A 2450 kg outdoor transformer rests on four parallel runners between its flat steel floor and a concrete pad. Each runner supports the floor over a depth of 664 mm, holds its underside 100 mm above the pad, and must stay within a strip 65 mm wide. It takes an M16 pad anchor near each end, tightened from beside the runner, and on an uneven pad two runners may carry everything, 12 kN each; 1200 are needed a year, for wet ground and road salt.

The gap is 100 mm and the anchors need an open side, so a channel standing on edge does both jobs. I saw it from 100 x 60 x 6 mm S235 section, 664 mm long, and paint it with the tank.

The web carries the weight straight down: 12,000 N over 664 x 6 mm is only 3 MPa. The lower flange lies on the pad and the upper one gives a long edge to weld to the floor.

Two 18 mm holes pass through the lower flange only, 60 mm from the ends. They sit 35 mm from the channel's back. That leaves 29 mm to the web's inner face, enough for a 30 mm washer and a socket. A closed box section would need access holes for the same nuts.

CAD program (OpenSCAD, mm):

```openscad
// Skid.

$fn = 96;

CLEAR_16 = 18;
PLATE_T = 6;
SKID_H = 100;
SKID_W = 60;
SKID_T = 6;
ANCHOR_INSET = 60;
FLOOR_Y = 670;
FLOOR_L = FLOOR_Y - PLATE_T;
GAUGE = 35;
eps = 0.1;

// A channel with its back on the y axis and its flanges toward +x.
module channel(w, h, t) {
    difference() {
        translate([0, -h / 2])
            square([w, h]);
        translate([t, t - h / 2])
            square([w - t + eps, h - 2 * t]);
    }
}

difference() {
    rotate([90, 0, 0])
        linear_extrude(height = FLOOR_L, center = true)
            channel(SKID_W, SKID_H, SKID_T);

    for (s = [-1, 1])
        translate([GAUGE, s * (FLOOR_L / 2 - ANCHOR_INSET), -SKID_H / 2 - eps])
            cylinder(d = CLEAR_16, h = SKID_T + 2 * eps);
}
```
